A distance sensor has to be mounted behind the visor of a robot's head. The datum is the centre of the front face of a circuit board; the board's normal rises 12° above level.

- Board: M3 screws into standoffs at 55 to either side, 37 below the centre. Longer screws may be used there.
- Two light panels stand 9 high on the board. They reach down to 30 below the centre.
- Sensor: 44 x 16, 10 high, with ears 3 thick and two 3.5 x 13 tapping screws 34 apart.
- It must look 5° above level. Its 60° field then passes over the pan and dishes carried in front, yet reaches down to the height of the pan's rim from 0.15 m ahead of the pan. The rim lies 0.26 m below the sensor, and its front edge 0.43 m ahead of it.
- Visor: a sphere with an inside radius of 140.2, centred 80 behind the board's face. Bring the sensor close to it without touching.
- Load: the sensor's 8 g, and vibration from driving over tiles.
- It must not shine through a red visor.
- Yearly need: 200.

The angle is the point of this part. The board looks 12° up and the sensor may look only 5° up, so its seat dips by 7° from the board's face. Flat on the board, the sensor would see nothing at the rim's height until nearly 0.4 m ahead of the pan. Printing builds that slope directly, in thin layers on the flat foot, and a new angle costs only a new file. Black PETG stays dark behind the visor.

The foot is a 3 mm strip, 12 mm wide, that lies under the two lower board screws, so the board needs no extra holes. Its top edge is 31 mm below the centre, 1 mm clear of the light panels.

A solid block, 44 mm wide, rises from the foot to the seat. The seat's middle is 36 mm ahead of the board and 42 mm below its centre, which leaves the sensor just under 5 mm inside the visor. The block leans out gently below the foot to back the sensor's full height. Two 2.8 mm pilots, 11.5 mm deep, take the 10 mm of screw that passes the ears.

The model, in CadQuery:

```python
"""Holder for the distance sensor. Its foot lies under the circuit board's two lower screws.
The origin is the centre of the visor's sphere, 80 behind the board's front face; z points out of the board, and y up along it."""

from math import radians, tan
import cadquery as cq

SIDES = (-1, 1)  # -1: the robot's right, at -x
CLEAR = {3: 3.4, 4: 4.5, 5: 5.5, 6: 6.6, 8: 9}  # ISO 273 clearance holes
PLASTIC_PILOT = 2.8
COLLAR_TILT = 16
VISOR_LIFT = 28
EYE_BOARD_OUT = 80
EYE_SCREW_PITCH = (110, 74)
LOOKOUT_SIZE = (44, 16, 10)
LOOKOUT_PITCH = 34
LOOKOUT_DOWN = 42
LOOKOUT_OUT = 116
LOOKOUT_RISE = 5
LOOKOUT_DIP = VISOR_LIFT - COLLAR_TILT - LOOKOUT_RISE
HOLDER_FOOT_W, HOLDER_FOOT_T = 12, 3


def grid(pitch, at=(0, 0)):
    return [(at[0] + a * pitch[0] / 2, at[1] + b * pitch[1] / 2) for a in SIDES for b in SIDES]


LOOKOUT = cq.Location((0, -LOOKOUT_DOWN, LOOKOUT_OUT), (LOOKOUT_DIP, 0, 0))  # seen from the visor's axis
LOOKOUT_HOLES, HOLDER_HOLES = [(a * LOOKOUT_PITCH / 2, 0) for a in SIDES], grid(EYE_SCREW_PITCH)[::2]

low, high = (a * HOLDER_FOOT_W / 2 - EYE_SCREW_PITCH[1] / 2 for a in SIDES)
on_face = lambda v: (v, LOOKOUT_OUT + (v + LOOKOUT_DOWN) * tan(radians(LOOKOUT_DIP)))

foot = (
    cq.Workplane("XY", origin=(0, 0, EYE_BOARD_OUT))
    .pushPoints([(0, (low + high) / 2)])
    .slot2D(EYE_SCREW_PITCH[0] + HOLDER_FOOT_W, HOLDER_FOOT_W)
    .pushPoints(HOLDER_HOLES)
    .circle(CLEAR[3] / 2)
    .extrude(HOLDER_FOOT_T)
)
section = [
    (low, EYE_BOARD_OUT),
    (high, EYE_BOARD_OUT),
    on_face(high),
    on_face(-LOOKOUT_DOWN - LOOKOUT_SIZE[1] / 2),
    (low, EYE_BOARD_OUT + HOLDER_FOOT_T),
]
arm = cq.Workplane("YZ").polyline(section).close().extrude(LOOKOUT_SIZE[0] / 2, both=True)
pilots = (
    cq.Workplane(cq.Plane(LOOKOUT))
    .pushPoints(LOOKOUT_HOLES)
    .circle(PLASTIC_PILOT / 2)
    .extrude(-11.5)
)
holder = foot.union(arm).cut(pilots)

result = holder
```
